Behind a phone held in a spring clip lies a hard plastic face. Something soft must cover it, so that the phone's back is not scratched and does not slip.

- Face: flat, 35 mm wide. The lower jaw's pad ends 26.5 mm below the axis on which the clip rolls, which is not the middle of the face's height; the upper jaw's pad comes down to 29 mm above that axis when shut.
- Jaw hooks: 13.1 mm in front of the face. Phones are up to 10 mm thick and need at least 1 mm of play to go in.
- Held for good, with no fastener that could touch the phone.
- Indoor use, with skin grease and repeated sliding as phones go in and out.
- 20,000 a year.

I press a rubber sheet in a shut mould, because the grip comes from ribs that a plain cut sheet would lack, and glue it to the face.

It is 28 x 52 mm, centred on the roll axis. That leaves 3.5 mm of the face at each side and 0.5 mm to the lower jaw's pad. The corners have a 2 mm radius, so they are less likely to be picked up and peeled.

At 1.1 mm thick it leaves 12 mm to the hooks, 2 mm more than the thickest phone.

Sixteen grooves, 1.2 mm wide and 0.3 mm deep, run across it every 3 mm. The 1.8 mm ribs between them give edges that resist sliding along the clip. The back stays flat for the adhesive, with 0.8 mm of rubber left under each groove.

The part in CadQuery (millimetres):

```python
"""Clip liner."""

import cadquery as cq

LINER = (28, 52, 1.1)

wide, high, thick = LINER
liner = (
    cq.Workplane("XY")
    .box(wide, high, thick, centered=(True, True, False))
    .edges("|Z")
    .fillet(2)
    .faces(">Z")
    .workplane(origin=(0, 0, thick))
    .rarray(wide, 3, 1, 16)
    .rect(wide, 1.2)
    .cutBlind(-0.3)
)

result = liner
```
